Cars with two opposed steering links need a lever with an arm on each side of the servo's output. It comes loose in the pack, and the customer fits it.

Datum is the end of the output spline, on its axis. The spline has 17 teeth, 8.2 mm over the tips and 7.2 mm at the roots, and runs 4.8 mm down. An M3 thread in its end takes a screw 6 mm long, with a head 5.5 mm across and 1.7 mm high. The servo's housing begins 5.4 mm below the datum. Above it, 5 mm is free.

The links are held by M2.5 screws at 11.3, 16.3 and 21.3 mm from the axis, on both sides.

Stall torque is 2.94 N·m, or 138 N at the outermost screw. There must be no play on the spline. Expect petrol, grit and knocks. 20,000 a year.

The toothed socket and the arms come straight from a mould, and PA6-GF30 is stiff and stands petrol.

Play on the spline is the main risk. The socket, 4.6 mm deep, is drafted: free at its mouth and 0.03 mm tight per side at its floor. The M3 screw draws it home and takes up the moulding's scatter. A cone, 9 mm wide at the mouth, guides it on.

The arms are 3.3 mm thick and taper from the 12.3 mm hub to tips of 3.4 mm radius. The bending section to check is 8 mm from the axis, where the raised crown ends: 138 N × 13.3 mm on a width of 10.3 mm gives about 31 MPa. The crown adds height over the hub, so the screw's head sinks into a 6.4 mm recess with 1.6 mm of plastic under it.

The link holes are 2.6 mm. The underside stays 0.8 mm clear of the housing.

CAD program (build123d, mm):

```python
"""Double horn. Origin on the axis at the hub's underside, 4.6 mm below the end of the spline; +z points up, away from the servo."""

import math
from build123d import *

DRAFT = 0.6
FIT = 0.1
CHAMFER = 0.3
SPLINE_TEETH = 17
SPLINE_D = 8.2
SPLINE_ROOT_D = 7.2
SPLINE_ROOT_R = 0.5
HORN_GRIP, HORN_SOCKET_H, HORN_MOUTH_D, HORN_HOLE = 0.03, 4.6, 9, 3.2  # the socket for the 17-tooth spline is free at its mouth and tight at its floor
DOUBLE_HUB_D, DOUBLE_H, DOUBLE_ARM_Z, DOUBLE_ARM_T, DOUBLE_TIP_R = 12.3, 8.6, 3.8, 3.3, 3.4
DOUBLE_HOLES, DOUBLE_HOLE_D, CROWN_L, CROWN_FOOT_L, SEAT_BORE, SEAT_DEPTH = (11.3, 16.3, 21.3), 2.6, 7, 16, 6.4, 2.4
UP = (Align.CENTER, Align.CENTER, Align.MIN)


def level(z, x=0):
    return Plane.XY.offset(z).shift_origin((x, 0, z))


def polar(radius, angle):
    return radius * math.cos(angle), radius * math.sin(angle)


def spline_grooves(play=0):
    """The spline's right-angled grooves, with round roots."""
    side = 2.4
    with BuildSketch() as grooves:
        with PolarLocations(SPLINE_ROOT_D / 2 + play + SPLINE_ROOT_R + (side / 2 - SPLINE_ROOT_R) * math.sqrt(2), SPLINE_TEETH):
            RectangleRounded(side, side, SPLINE_ROOT_R, rotation=45)
    return grooves.sketch


def drafted(outline, z0, z1, angle=DRAFT, x=0):
    """The outline at height z0, drawn up or down to z1 with its sides leaning in by the angle."""
    solids = []
    for face in (level(z0, x) * outline).faces():
        with BuildPart() as prism:
            extrude(face, z1 - z0, dir=(0, 0, 1))
            draft([f for f in prism.faces() if abs(f.normal_at().Z) < 0.5], level(z0), angle if z1 > z0 else -angle)
        solids += prism.solids()
    return Part(solids)


def disc(d):
    return Sketch([Face(Wire.make_circle(d / 2))])


def tapered_arm(head_r, tip_r, reach):
    """Two circles on the x axis and their common tangents."""
    angle = math.acos((head_r - tip_r) / reach)
    (x0, y0), (x1, y1) = polar(head_r, angle), polar(tip_r, angle)
    with BuildSketch() as arm:
        with BuildLine():
            ThreePointArc((x0, y0), (-head_r, 0), (x0, -y0))
            Line((x0, -y0), (reach + x1, -y1))
            ThreePointArc((reach + x1, -y1), (reach + tip_r, 0), (reach + x1, y1))
            Line((reach + x1, y1), (x0, y0))
        make_face()
    return arm.sketch


def horn_socket():
    """Drafted, so that the horn screw draws it tight on the spline, with a lead-in."""
    with BuildSketch() as floor:
        Circle(SPLINE_D / 2 - HORN_GRIP)
        add(spline_grooves(-HORN_GRIP), mode=Mode.SUBTRACT)
    lead = (HORN_MOUTH_D - SPLINE_ROOT_D) / 2 + FIT
    with BuildPart() as socket:
        add(drafted(floor.sketch, HORN_SOCKET_H, 0, -DRAFT))
        Cone(HORN_MOUTH_D / 2, HORN_MOUTH_D / 2 - lead, lead, align=UP)
    return socket.part


top, reach = DOUBLE_ARM_Z + DOUBLE_ARM_T, DOUBLE_HOLES[-1]
with BuildSketch() as arms:
    for turn in (0, 180):
        add(tapered_arm(DOUBLE_HUB_D / 2, DOUBLE_TIP_R, reach), rotation=turn)
with BuildPart() as horn:
    add(drafted(arms.sketch, DOUBLE_ARM_Z, top))
    # Crown over the hub: ramps along the arms, bevelled sides
    with BuildPart():
        add(drafted(arms.sketch, top, DOUBLE_H, 30))
        with BuildSketch(Plane.XZ):
            Polygon((-CROWN_FOOT_L / 2, top), (CROWN_FOOT_L / 2, top), (CROWN_L / 2, DOUBLE_H), (-CROWN_L / 2, DOUBLE_H), align=None)
        extrude(amount=DOUBLE_HUB_D, both=True, mode=Mode.INTERSECT)
    add(drafted(disc(DOUBLE_HUB_D - FIT), DOUBLE_ARM_Z, 0))
    add(horn_socket(), mode=Mode.SUBTRACT)
    with Locations((0, 0, DOUBLE_H)):
        CounterBoreHole(HORN_HOLE / 2, SEAT_BORE / 2, SEAT_DEPTH)
    chamfer(horn.edges().filter_by_position(Axis.Z, DOUBLE_H - SEAT_DEPTH - FIT, DOUBLE_H - SEAT_DEPTH + FIT).sort_by(SortBy.LENGTH)[0], CHAMFER)
    for x in DOUBLE_HOLES:
        for side in (1, -1):
            add(drafted(disc(DOUBLE_HOLE_D), DOUBLE_ARM_Z, top, -0.5, side * x), mode=Mode.SUBTRACT)

result = horn.part
```
